A servo motor's shaft carries rotor, brake hub and encoder drive, and ends in a 1:10 taper from 16 mm, 28 long, with a 5 x 6.5 Woodruff key and an M10 x 1.25 end, 58 mm ahead of the mounting face. Back from that face it meets a seal lip of 24 mm (from -10 to -3), a bearing 25 x 15 from 4, a brake hub of 30 bore from 25 to 45 with an 8 mm key, a rotor core of 30 bore from 68.2 to 157.8 whose end plates each take a low key 8 mm wide, a bearing 20 x 14 from 164, and at 184 a coupling tongue 4 mm wide. It takes 686 N across the taper's outer end, 196 N of thrust and 18 N m at up to 2,000 rpm, and 20,000 are needed a year.

Bending is worst where the 16 mm neck ends, 31 mm behind the belt's pull: 686 x 31 / 402 = 53 MPa, or about 1.5 x 53 = 80 MPa at the foot of its 2.5 mm fillet, with 22 MPa of shear from peak torque. C45 carries that without heat treatment; only the seal's track is hardened, against wear by the lip.

The diameters climb from both ends to a 36 mm collar: 24, 25, 30 from the front and 16, 20, 26, 30 from the rear. Every piece therefore slides over smaller seats to its own, and hub and rotor each stop against the collar. Only the seal needs help: a plain cone from the neck, 4 mm of radius in 2.5 mm of length, would meet its lip at 58 degrees to the axis and with a sharp edge, where 15 to 30 degrees is usual, and could cut it. The neck therefore ends at a shoulder of 21.5 mm, which the free lip clears, and from there a lead-in of 30 degrees takes the lip up to its track. The edge between them is rounded to 1 mm and polished after the track is ground, so the seal goes on without a fitting sleeve.

The shaft is turned from both ends against a centre, then the key seats are milled and the bearing, seal and core seats ground between centres. The 4 mm end slot is milled last, because it cuts away most of the 5.3 mm rear centre. Circlip grooves hold the front bearing and the hub. The hub's key seat is 4 mm deep; the two for the end plates are 3.1 mm, for low keys. A relief of 8.2 mm ends the thread before the taper.

The part in build123d (millimetres):

```python
"""Shaft."""

import math
from build123d import *

BOSS_H = 10
SEAL_BORE = 24
SEAL_LEAD_D = 21.5  # the free lip clears it, and climbs from there at 30 degrees
Z_STACK = 73
SHEET, SHEETS = 0.5, 160  # the rotor core's sheets, with their varnish; some are added or left out by measure, and the core is baked between stops to 80 +-0.1
STACK = SHEET * SHEETS
Z_REAR = Z_STACK + STACK
FRONT_BEARING = (25, 52, 15, 7.9, 9)  # 6205
REAR_BEARING = (20, 47, 14, 7.9, 8)  # 6204
Z_FRONT_BEARING, Z_REAR_BEARING = 4, 164
BEARING_GRIP = 0.011
FRONT_SHAFT_CLIP = (23.9, 1.2, 3, 1.3)  # DIN 471 25 x 1.2
HUB_CLIP = (28.6, 1.5, 3.5, 1.6)  # DIN 471 30 x 1.5
SHAFT_OUT = 58
THREAD_L = 12
THREAD_D = 10
RELIEF_D, RELIEF_W = 8.2, 2.5
TAPER_D, TAPER_L, TAPER = 16, 28, 0.1
Z_TAPER_END = THREAD_L - SHAFT_OUT
CENTRE_D, CENTRE_PILOT, CENTRE_DEPTH = 5.3, 2.5, 6
WOODRUFF_W = 5
WOODRUFF_D = 16
WOODRUFF_SEAT = 4.5
Z_WOODRUFF = -32
CORE_D, COLLAR_D, SHOULDER_D = 30, 36, 26
KEY_W = 8
KEY_H = 7
KEY_L = 18
KEY_SEAT = 4
TAIL_D, Z_TAIL, SLOT_W, SLOT_DEPTH = 16, 184, 4, 4.1
PLATE_T = 4.76
PLATE_KEY_L = 14
PLATE_KEY_SEAT = 3.1
Z_HUB = 25
HUB_L = 20
HANGING = (Align.CENTER, Align.CENTER, Align.MAX)


def outline(points, plane=Plane.XY):
    """A sketch through corners (x, y) or (x, y, corner radius)."""
    twice_area = sum(a[0] * b[1] - b[0] * a[1] for a, b in zip(points, points[1:] + points[:1]))
    points = points if twice_area > 0 else points[::-1]
    with BuildSketch(plane) as sketch:
        Polygon(*[p[:2] for p in points], align=None)
        for radius in {p[2] for p in points if len(p) > 2}:
            corners = [Vector(*p[:2]) for p in points if p[2:] == (radius,)]
            fillet([v for v in sketch.vertices() if any((Vector(v) - c).length < 1e-6 for c in corners)], radius)
    return sketch.sketch


def section(points):
    """The half section of a round piece, through corners (r, z) or (r, z, corner radius)."""
    return outline(points, Plane.XZ)


def topside(y, z):
    """A plane that faces +y, the side of the parallel keys."""
    return Plane(origin=(0, y, z), x_dir=(1, 0, 0), z_dir=(0, 1, 0))


def drill_point(d):
    return d / 2 / math.tan(math.radians(59))


Z_BEARING_SHOULDER = Z_FRONT_BEARING + FRONT_BEARING[2]


def groove(r0, r1, z, width):
    return section([(r0, z), (r1, z), (r1, z + width), (r0, z + width)])


Z_COLLAR, Z_ROTOR_END = Z_STACK - PLATE_T, Z_REAR + PLATE_T
Z_KEY = Z_HUB + HUB_L / 2
Z_PLATE_KEYS = (Z_COLLAR + PLATE_T / 2, Z_REAR + PLATE_T / 2)
TIP_R = TAPER_D / 2 - TAPER_L * TAPER / 2
FRONT_JOURNAL_R, REAR_JOURNAL_R = ((size[0] + BEARING_GRIP) / 2 for size in (FRONT_BEARING, REAR_BEARING))
SHAFT_FRONT = [(THREAD_D / 2 - 1, -SHAFT_OUT), (THREAD_D / 2, 1 - SHAFT_OUT), (THREAD_D / 2, Z_TAPER_END), (TIP_R - 0.3, Z_TAPER_END), (TIP_R + 0.015, Z_TAPER_END + 0.3),
               (TAPER_D / 2, Z_TAPER_END + TAPER_L), (TAPER_D / 2, -BOSS_H - 2.5, 2.5), (SEAL_LEAD_D / 2, -BOSS_H - 2.5), (SEAL_BORE / 2, -BOSS_H - 0.3, 1),
               (SEAL_BORE / 2, -1.5), (FRONT_JOURNAL_R, 0), (FRONT_JOURNAL_R, Z_BEARING_SHOULDER, 0.4),
               (CORE_D / 2 - 0.5, Z_BEARING_SHOULDER), (CORE_D / 2, Z_BEARING_SHOULDER + 0.5), (CORE_D / 2, Z_HUB + HUB_L, 0.4),
               (COLLAR_D / 2 - 0.5, Z_HUB + HUB_L), (COLLAR_D / 2, Z_HUB + HUB_L + 0.5), (COLLAR_D / 2, Z_COLLAR)]
SHAFT_REAR = [(TAIL_D / 2 - 0.5, Z_TAIL), (TAIL_D / 2, Z_TAIL - 0.5), (TAIL_D / 2, Z_TAIL - 5, 0.4), (REAR_JOURNAL_R - 0.5, Z_TAIL - 5), (REAR_JOURNAL_R, Z_TAIL - 6),
              (REAR_JOURNAL_R, Z_REAR_BEARING, 0.4), (SHOULDER_D / 2 - 0.5, Z_REAR_BEARING), (SHOULDER_D / 2, Z_REAR_BEARING - 0.5), (SHOULDER_D / 2, Z_ROTOR_END + 3, 1),
              (CORE_D / 2 - 0.5, Z_ROTOR_END + 2), (CORE_D / 2, Z_ROTOR_END + 1), (CORE_D / 2, Z_COLLAR, 0.4), (COLLAR_D / 2, Z_COLLAR)]
SHAFT_GROOVES = [(RELIEF_D, Z_TAPER_END - RELIEF_W, RELIEF_W), (FRONT_SHAFT_CLIP[0], Z_FRONT_BEARING - FRONT_SHAFT_CLIP[3], FRONT_SHAFT_CLIP[3]), (HUB_CLIP[0], Z_HUB - HUB_CLIP[3], HUB_CLIP[3])]
KEY_SEATS = [(Z_KEY, KEY_L, KEY_SEAT), *[(z, PLATE_KEY_L, PLATE_KEY_SEAT) for z in Z_PLATE_KEYS]]
WOODRUFF_X = TAPER_D / 2 + (Z_WOODRUFF - Z_TAPER_END - TAPER_L) * TAPER / 2 - WOODRUFF_SEAT + WOODRUFF_D / 2


def centre_hole():
    cone = (CENTRE_D - CENTRE_PILOT) / 2 / math.tan(math.radians(30))
    with BuildPart() as hole:
        revolve(section([(0, 0), (CENTRE_D / 2, 0), (CENTRE_PILOT / 2, cone), (CENTRE_PILOT / 2, CENTRE_DEPTH), (0, CENTRE_DEPTH + drill_point(CENTRE_PILOT))]), Axis.Z)
    return hole.part


with BuildPart() as shaft:
    revolve(section([(0, -SHAFT_OUT), *SHAFT_FRONT[:-1], *SHAFT_REAR[::-1], (0, Z_TAIL)]), Axis.Z)
    for d, z, width in SHAFT_GROOVES:
        revolve(groove(d / 2, COLLAR_D / 2, z, width), Axis.Z, mode=Mode.SUBTRACT)
    with Locations(Pos(0, 0, -SHAFT_OUT), Location((0, 0, Z_TAIL), (180, 0, 0))):
        add(centre_hole(), mode=Mode.SUBTRACT)
    with Locations((WOODRUFF_X, 0, Z_WOODRUFF)):
        Cylinder(WOODRUFF_D / 2, WOODRUFF_W, rotation=(90, 0, 0), mode=Mode.SUBTRACT)
    for z, length, depth in KEY_SEATS:
        with BuildSketch(topside(CORE_D / 2 - depth, z)):
            SlotOverall(length, KEY_W, rotation=90)
        extrude(amount=KEY_H, mode=Mode.SUBTRACT)
    with Locations((0, 0, Z_TAIL)):
        Box(2 * TAIL_D, SLOT_W, SLOT_DEPTH, align=HANGING, mode=Mode.SUBTRACT)

result = shaft.part
```
